- Covers a mixer's sloping front: shows the display, carries the key symbols and keeps splashes out.
- Datum: centre of the front surface; x across, y up the slope.
- Recess in the cover: 80.6 x 62.6 mm, corner radius 7.3 mm, 0.3 mm deep.
- Display glass 60 x 19 mm at (2, 12), behind a clear pane of 66 x 25.5 mm.
- Five switches at (-21, -7.5), (0, -7.5), (21, -7.5), (0, -22.5) and (21, -22.5). Their stems are 3.5 mm across, end 0.25 mm above the surface and travel 0.25 mm at about 1 N.
- A gloved finger must work each with 5 N at most.
- Wiped with water and 70 % ethanol.
- 3,000 a year.

The stems end above the surface, so a flat film would rest on them and hold the switches pressed. The film therefore has five raised keys. It is printed copolyester, 0.254 mm thick, formed hot and then routed to 80 x 62 mm. With 0.05 mm of adhesive under it, it lies flush in the recess.

Each key is 12 mm across and 0.7 mm high. Its underside is 0.7 - 0.254 = 0.446 mm up, which leaves 0.2 mm of air over the stem. The flank takes 0.4 mm of the rise and a shallow dome the other 0.3 mm. The dome rolls through under a finger instead of stretching, which keeps the key light. The estimate, with the switch, is under 4 N, to be tested.

The window is a 57 x 16 mm cut-out, 1.5 mm inside the glass on every side, so the glass's edge is hidden. At least 4.5 mm of film overlaps the pane all round for the adhesive.

CAD program (CadQuery, mm):

```python
"""Overlay. Film with a display window and five embossed keys; z = 0 is the film's underside, 0.254 mm behind the datum."""

import math

import cadquery as cq

PANEL_SIZE = (80, 62)
PANEL_R = 7
FILM = 0.254
WINDOW_AT, WINDOW, WINDOW_R = (2, 12), (57, 16), 1
KEY_PITCH, KEY_ROWS, KEY_D = 21, (-7.5, -22.5), 12
KEY_RISE, KEY_DOME = 0.7, 0.3  # embossing: the domed top rolls through instead of stretching, which keeps the key light
KEYS = {"menu": (-KEY_PITCH, KEY_ROWS[0]), "up": (0, KEY_ROWS[0]), "down": (KEY_PITCH, KEY_ROWS[0]),
        "mode": (0, KEY_ROWS[1]), "start": (KEY_PITCH, KEY_ROWS[1])}


def pillow():
    """The form of an embossed key."""
    wall = KEY_RISE - KEY_DOME
    rim = KEY_D / 2 - wall
    dome_r = (rim**2 + KEY_DOME**2) / (2 * KEY_DOME)
    mid = (rim / 2, KEY_RISE - dome_r + math.sqrt(dome_r**2 - (rim / 2) ** 2))
    return (
        cq.Workplane("XZ")
        .lineTo(KEY_D / 2, 0)
        .lineTo(rim, wall)
        .threePointArc(mid, (0, KEY_RISE))
        .close()
        .revolve(360, (0, 0, 0), (0, 1, 0))
    )


window = (
    cq.Workplane("XY")
    .center(*WINDOW_AT)
    .box(*WINDOW, FILM, centered=(True, True, False))
    .edges("|Z")
    .fillet(WINDOW_R)
)
film = (
    cq.Workplane("XY")
    .box(*PANEL_SIZE, FILM, centered=(True, True, False))
    .edges("|Z")
    .fillet(PANEL_R)
    .cut(window)
)

key = pillow().val()
keys = cq.Workplane("XY").pushPoints(list(KEYS.values())).eachpoint(lambda loc: key.moved(loc))

result = film.union(keys.translate((0, 0, FILM))).cut(keys)
```
